- Holds a wiring harness that runs through the hollow middle of a turning joint of a painting robot. One bracket stands on the turning side and one hangs on the fixed side.
- Mounting face: flat metal with two M4 threads 14 mm apart. The point midway between them is the datum.
- Harness: a loose bundle 13 mm thick, parallel to the joint's axis, its centre 36 mm from the datum, square to the line of the threads. It is held by cable ties.
- The joint turns 170° each way. The bundle needs about 325 mm free between the two brackets, which puts each tie about 100 mm off its mounting face.
- The bundle pulls sideways with up to 10 N at the tie.
- Dry, clean air inside a closed housing.
- 800 a year.

The tie has to stand 100 mm off the face and 36 mm to one side, so a simple angle does it: a foot under the screws and one long leg. Laser cutting and a single bend need no tool of their own at 800 a year. The steel is DC01, zinc plated.

The leg is 110 mm high and 10 mm wide, its outer face 30 mm from the screws, so that the 13 mm bundle lies against it. I make it 3 mm thick. With 10 N at 101 mm the stress is 1,010 / 15 = 67 MPa and the leg bends by about 0.7 mm. The foot bends too, between the screws and the leg, and adds about 0.5 mm, so the tie moves by about 1.2 mm. At 1.5 mm thick the stress would be 270 MPa, around this steel's yield, and the tip would move eight times as far.

Two slots of 3 x 5.5 mm, 4 and 14 mm from the end, take the ties. The foot widens to 24 mm round two 4.5 mm holes. The bend has a 3 mm inside radius, equal to the thickness.

The model, in build123d:

```python
"""Tall bracket."""

import math
from collections import namedtuple
from build123d import *

CLEAR = {3: 3.4, 4: 4.5, 5: 5.5, 6: 6.6, 8: 9}
X = Vector(1, 0, 0)
Y = Vector(0, 1, 0)
Z = Vector(0, 0, 1)
BRACKET_REACH, BRACKET_HOLES = 30, 14
Bracket = namedtuple("Bracket", "height t screws", defaults=((),))  # screws: holes for M3, from the leg's end
BRACKETS = {"Tall bracket": Bracket(110, 3), "Long bracket": Bracket(56, 1.5, (22, 30)), "Short bracket": Bracket(28, 1.5)}


def polar(r, angle, centre=(0, 0)):
    return centre[0] + r * math.cos(math.radians(angle)), centre[1] + r * math.sin(math.radians(angle))


def side(y):
    """The plane at y, with x and z as its coordinates."""
    return Plane.XZ.offset(-y)


def across(x, z=0):
    """The plane at x, with y and the height over z as its coordinates."""
    return Plane((x, 0, z), Y, X)


def rounded_polygon(corners):
    area = sum(a[0] * b[1] - a[1] * b[0] for a, b in zip(corners, corners[1:] + corners[:1]))
    with BuildSketch() as outline:
        Polygon(*[c[:2] for c in corners[:: 1 if area > 0 else -1]], align=None)
        for u, v, radius in (c for c in corners if len(c) == 3):
            fillet(outline.vertices().sort_by_distance((u, v, 0))[0], radius)
    return outline.sketch


def rounded_box(width, height, radius, at=(0, 0)):
    with BuildSketch() as outline:
        with Locations(at):
            RectangleRounded(width, height, radius)
    return outline.sketch


def bracket_screws(at, angle):
    """The two screws of a harness bracket whose leg lies at that angle from them."""
    return [polar(BRACKET_HOLES / 2, angle + s, at) for s in (-90, 90)]


BRACKET_W, BRACKET_FOOT, TIE_SLOT, TIE_SLOTS = 10, (10, 24), (3, 5.5, 0.8), (4, 14)  # slots: from the leg's end


def harness_bracket(height, t, screws):
    """An angle that the harness is tied to: a foot on z = 0 and a leg at +x"""
    reach = BRACKET_REACH
    with BuildPart() as bracket:
        extrude(side(0) * rounded_polygon([(0, 0), (reach, 0, 2 * t), (reach, height), (reach - t, height), (reach - t, t, t), (0, t)]), amount=BRACKET_W / 2, both=True)
        extrude(rounded_box(*BRACKET_FOOT, 3), amount=t)
        with Locations(bracket_screws((0, 0), 0)):
            Hole(CLEAR[4] / 2)
        with BuildSketch(*[Plane((reach, 0, height - drop), Z, X) for drop in TIE_SLOTS]):
            RectangleRounded(*TIE_SLOT)
        extrude(amount=-t, mode=Mode.SUBTRACT)
        for drop in screws:
            with Locations(across(reach, height - drop)):
                Hole(CLEAR[3] / 2)
    return bracket.part


result = harness_bracket(*BRACKETS['Tall bracket'])
```
